This is the top rail round one outer corner of a landing on a ship, where people wait above the sea. Six a year.

Datum: the foot of the corner post's axis, x outward along the front, y toward the deck. The floor is at z = 130. Three posts of 45 × 3 mm tube carry the rail: one at the corner, coped to fit under a 45 mm tube whose axis is at z = 1400, and two that end square at z = 1200, at (−900, 0) and (0, 660). Another 45 mm rail runs up against the third post's line at z = 1260 and is welded there.

Guards must take 300 N per metre. Hands slide along it, so no sharp ends. The rail may bulge up to 100 mm outward. Salt spray.

I bend the rail from one length of 45 × 3 mm S355 tube. It matches the posts, so both ends butt onto them in line, and hands meet no open end.

The corner sets the shape. A plain 90° bend of 100 mm radius would pass 41 mm inside the corner post. So the tube swings slightly outward and crosses the corner at 45°, between two bends of about 50°. That leaves some 130 mm of straight tube centred over the post, where the coped end fits.

At both ends the tube turns down and keeps 100 mm straight, from z = 1300 to 1200. The neighbouring rail at z = 1260 reaches up to 1283, so it too meets straight tube.

All four bends have a 100 mm radius, for one set of tools. On the 900 mm span 300 N/m gives 30 N m, or 8 MPa.

The model, in OpenSCAD:

```openscad
// Left landing hoop.

$fn = 192;

RAIL_D = 45;
RAIL_WALL = 3;
RAIL_BEND_R = 100;
RAIL_H = 1400;
RAIL_POST_L = RAIL_H - 2 * RAIL_BEND_R;  // a hoop is butt-welded to its two posts
LANDING_SPANS = [900, 660];
LANDING_FLAT = 80;

// The rail's axis about the corner post, at the landing's left (1) or right (-1) outer corner.
function landing_hoop_path(hand) =
    let (x = -hand * LANDING_SPANS[0], y = LANDING_SPANS[1], flat = LANDING_FLAT)
    [
        [x, 0, RAIL_POST_L],
        [x, 0, RAIL_H],
        [-hand * flat, -flat, RAIL_H],
        [hand * flat, flat, RAIL_H],
        [0, y, RAIL_H],
        [0, y, RAIL_POST_L]
    ];

function unit(v) = v / norm(v);

// Stations [point, tangent] along the bend of the given radius at corner b.
function bend(a, b, c, radius) =
    let (
        u = unit(b - a),
        v = unit(c - b),
        turn = acos(u * v),
        n = unit(v - (u * v) * u),
        start = b - radius * tan(turn / 2) * u,
        steps = ceil(turn / 360 * $fn)
    )
    [for (k = [0 : steps])
        let (s = turn * k / steps)
        [start + radius * (sin(s) * u + (1 - cos(s)) * n), cos(s) * u + sin(s) * n]];

// Stations along the whole path, with every corner rounded.
function fillet_polyline(path, radius) =
    let (last = len(path) - 1)
    [
        [path[0], unit(path[1] - path[0])],
        for (i = [1 : last - 1]) each bend(path[i - 1], path[i], path[i + 1], radius),
        [path[last], unit(path[last] - path[last - 1])]
    ];

// Section's x direction at station i, carried along the path without twist.
function section_x(line, i) =
    i == 0 ? [1, 0, 0] :
    let (u = section_x(line, i - 1), s = line[i - 1][1], t = line[i][1])
    unit(u - (u * t) / (1 + s * t) * (s + t));

module tube(line, d, wall) {
    n = $fn;
    last = len(line) - 1;

    // each station holds an outer ring, then an inner ring
    points = [for (i = [0 : last])
        let (p = line[i][0], u = section_x(line, i), w = cross(line[i][1], u))
        for (r = [d / 2, d / 2 - wall], j = [0 : n - 1])
            p + r * (cos(360 * j / n) * u + sin(360 * j / n) * w)];

    outer = [for (i = [0 : last - 1], j = [0 : n - 1])
        let (a = 2 * n * i, b = a + 2 * n, k = (j + 1) % n)
        [a + j, b + j, b + k, a + k]];
    inner = [for (i = [0 : last - 1], j = [0 : n - 1])
        let (a = 2 * n * i + n, b = a + 2 * n, k = (j + 1) % n)
        [a + j, a + k, b + k, b + j]];
    start_face = [for (j = [0 : n - 1])
        let (k = (j + 1) % n)
        [j, k, n + k, n + j]];
    end_face = [for (j = [0 : n - 1])
        let (a = 2 * n * last, k = (j + 1) % n)
        [a + j, a + n + j, a + n + k, a + k]];

    polyhedron(points, concat(outer, inner, start_face, end_face), convexity = 6);
}

hand = 1;
path = landing_hoop_path(hand);

tube(fillet_polyline(path, RAIL_BEND_R), RAIL_D, RAIL_WALL);
```
